A toothed belt links a servo motor to the input shaft of a robot's wrist joint at 1:1. The same part serves both shafts, turned end for end.

- Belt: HTD 8M, 15 mm wide; 32 teeth on each shaft. It must not wander off either way.
- Both shafts: 19.98 mm across, with a 6 mm key and an M6 thread in the end.
- Input shaft, measured from the belt's inner edge: a bearing housing 57 mm across, its open end 47 mm wide inside, reaches 4 mm under the belt, a circlip 25 mm across reaches 1 mm, and the shaft ends at 18 mm.
- Motor shaft: it ends 1.5 mm short of the belt's outer edge.
- Torque: 12 N m continuous, 30 N m peak, reversing, up to 4,500 rpm.
- The motor's bearings may not take any pressing force.
- Needed: 600 a year.

Reversing torque would work a sliding fit loose, so the pulley is shrunk on. Its bore is ground to 19.95, 0.03 under the shaft. At 250 °C it grows by 19.95 × 11.5e-6 × 230 = 0.053 mm and slides on with 0.02 to spare, so nothing is pressed. A key backs up the grip.

The housing reaches under the belt, so that end is hollowed by a cup 61 mm across and 8 deep. The belt then pulls close to the bearing. Between cup and tooth root 6 mm of steel remain. A 32 mm nose in the cup lengthens the bore to 16.5 mm and stops short of the circlip.

There is one flange, 86 mm across and 3 thick. Since the two pulleys face opposite ways, each guards one edge of the belt.

C45 is turned, the cup and the 32 grooves are milled, and the keyway is broached.

The part in FreeCAD (millimetres):

```python
"""Pulley. z = 0 is the flange's outer face, and the belt runs from z = 3 to z = 18.
The belt's inner edge lies at z = 18 on the input shaft, and at z = 3 on the motor's."""

import math
import FreeCAD as App
import Part
from FreeCAD import Vector

Z = Vector(0, 0, 1)


def sin(angle):
    return math.sin(math.radians(angle))


def cos(angle):
    return math.cos(math.radians(angle))


def polar(radius, angle, centre=Vector()):
    return centre + Vector(radius * cos(angle), radius * sin(angle), 0)


def evenly(count, first=0):
    return [first + 360 * k / count for k in range(count)]


def revolved(corners):
    """An outline of corners (radius, z) turned about z."""
    points = [Vector(r, 0, z) for r, z in corners]
    return Part.Face(Part.makePolygon(points + points[:1])).revolve(Vector(), Z, 360)


WRIST_MOTOR_SHAFT = 20
WRIST_MOTOR_KEY = (6, 12.8)  # width, and how far its keyway reaches from the axis
PULLEY_TEETH = 32
PULLEY, PULLEY_LENGTH, PULLEY_FLANGE = 80.12, 21, (86, 3)
GROOVE_DEPTH, GROOVE_BOTTOM, GROOVE_FLANK, GROOVE_TIP = 3.6, 2.63, 6, 1.02  # ISO 13050 H8M: depth, radius, angle, radius
PULLEY_CUP, PULLEY_NOSE = (61, 8), (32, 3.5)  # it reaches over its bearing, which keeps the belt's overhang short: across, deep; across, long
PULLEY_SEAT = WRIST_MOTOR_SHAFT - 0.02
SHRINK = 0.03
CHAMFER = 0.5

PULLEY_FLOOR = PULLEY_LENGTH - PULLEY_CUP[1]
PULLEY_HUB = PULLEY_FLOOR + PULLEY_NOSE[1]


def pulley_rim():
    """Face of the toothed rim: each groove has a round bottom and flared flanks, and each tooth rounded tips."""
    half, floor = 180 / PULLEY_TEETH, PULLEY / 2 - GROOVE_DEPTH
    foot = GROOVE_BOTTOM * math.tan(math.radians(45 - GROOVE_FLANK / 2))
    flank = (PULLEY / 2 - floor * cos(half) - foot * sin(half)) / cos(half - GROOVE_FLANK)
    corner = polar(flank, GROOVE_FLANK, Vector(floor, foot, 0))
    leg = GROOVE_TIP * math.tan(math.radians(90 + half - GROOVE_FLANK) / 2)
    tip = polar(-leg, GROOVE_FLANK, corner)
    centre = polar(GROOVE_TIP, GROOVE_FLANK + 90, tip)
    side = [
        polar(leg, half + 90, corner),
        polar(GROOVE_TIP, (half + GROOVE_FLANK - 90) / 2, centre),
        tip,
        polar(GROOVE_BOTTOM, GROOVE_FLANK + 90, Vector(floor + GROOVE_BOTTOM, 0, 0)),
    ]
    groove = [Vector(p.x, -p.y, 0) for p in side] + [Vector(floor, 0, 0)] + side[::-1]
    grooves = [[App.Rotation(Z, a).multVec(p) for p in groove] for a in evenly(PULLEY_TEETH)]
    edges = []
    for k, p in enumerate(grooves):
        edges += [
            Part.Arc(p[0], p[1], p[2]).toShape(),
            Part.LineSegment(p[2], p[3]).toShape(),
            Part.Arc(p[3], p[4], p[5]).toShape(),
            Part.LineSegment(p[5], p[6]).toShape(),
            Part.Arc(p[6], p[7], p[8]).toShape(),
            Part.LineSegment(p[8], grooves[(k + 1) % PULLEY_TEETH][0]).toShape(),
        ]
    return Part.Face(Part.Wire(edges))


PULLEY_BORE = PULLEY_SEAT - SHRINK

radius, thickness = PULLEY_FLANGE[0] / 2, PULLEY_FLANGE[1]
flange = revolved([
    (0, 0), (radius - CHAMFER, 0), (radius, CHAMFER),
    (radius, thickness - CHAMFER), (radius - CHAMFER, thickness), (0, thickness),
])
rim = pulley_rim()
rim.translate(Z * thickness)
pulley = flange.fuse(rim.extrude(Z * (PULLEY_LENGTH - thickness))).removeSplitter()

cup = Part.makeCylinder(PULLEY_CUP[0] / 2, PULLEY_CUP[1], Vector(0, 0, PULLEY_FLOOR))
nose = Part.makeCylinder(PULLEY_NOSE[0] / 2, PULLEY_NOSE[1], Vector(0, 0, PULLEY_FLOOR))
pulley = pulley.cut(cup.cut(nose))

radius = PULLEY_BORE / 2
bore = revolved([
    (0, 0), (radius + CHAMFER, 0), (radius, CHAMFER),
    (radius, PULLEY_HUB - CHAMFER), (radius + CHAMFER, PULLEY_HUB), (0, PULLEY_HUB),
])
pulley = pulley.cut(bore)

width, reach = WRIST_MOTOR_KEY
keyway = Part.makeBox(reach, width, PULLEY_LENGTH + 1, Vector(0, -width / 2, -1))
pulley = pulley.cut(keyway).removeSplitter()

result = pulley
Part.show(result)
```
